We need the cross member behind the pilot's shoulders in a small open aircraft. It joins the two legs of the roll hoop and carries the shoulder belts.

- Hoop legs: 6061 tube, 38 mm across. At your part's height their axes are 486.5 mm apart, and each leans inward by 11.2° going up.
- A level belt shelf, 300 mm wide, is fixed along the top of your part, centred. The belts pull on it 64 mm to each side of the middle.
- Load: a 9 g stop with 113 kg aboard, 40% of it on the shoulders. That is 2,000 N forward on each belt, once. It may bend, but must not break.
- The cage is coated in an oven, lives outdoors, and gets no heat treatment once it is together.

One per craft, 100 a year.

The belts bend the bar forward between the hoop's legs, and the worst place is at its ends. With 448 mm free between the legs and both ends held, each end sees about 206 N m.

I weld in a 6061-T6 tube of 32 × 3 mm, with a section modulus of 1,815 mm³. That gives 113 MPa at the welds. As welded, the alloy yields near 110 and breaks near 165, so the bar may take a small set but holds. A 2 mm wall would see 154 MPa, too close to breaking.

The tube is sawn, and each end is notched with a hole saw to the 38 mm leg at its 11.2° lean, with 0.1 mm of gap for the weld. Both ends are closed by welding, so a 3 mm hole through the middle lets hot air out. It runs fore and aft, where the shelf on top doesn't cover it.

CAD program (CadQuery, mm):

```python
"""Shoulder bar."""

import math
import cadquery as cq

SIDE_BEARING = 46
SIDE_NODE = 472
FIT_UP = 0.1  # gap of a notched tube before welding
HOOP = (38, 3)
HOOP_H = 840
HOOP_TOP = 161
SHOULDER_BAR = (32, 3)
SHOULDER_H = 426
VENT = 3


def cos(angle):
    return math.cos(math.radians(angle))


def tan(angle):
    return math.tan(math.radians(angle))


NODE_X = SIDE_NODE * cos(SIDE_BEARING)
HOOP_SPLAY = math.degrees(math.atan2(NODE_X - HOOP_TOP, HOOP_H))
SHOULDER_HALF = NODE_X - SHOULDER_H * tan(HOOP_SPLAY)


def ring(tube):
    """The section of a round tube."""
    return cq.Workplane("YZ").circle(tube[0] / 2).circle(tube[0] / 2 - tube[1])


bar = ring(SHOULDER_BAR).extrude(SHOULDER_HALF, both=True)
for side in (1, -1):
    notch = (
        cq.Workplane("XY")
        .cylinder(80, HOOP[0] / 2 + FIT_UP)
        .rotate((0, 0, 0), (0, 1, 0), -side * HOOP_SPLAY)
        .translate((side * SHOULDER_HALF, 0, 0))
    )
    bar = bar.cut(notch)
bar = bar.cut(cq.Workplane("XZ").circle(VENT / 2).extrude(SHOULDER_BAR[0], both=True))

result = bar
```
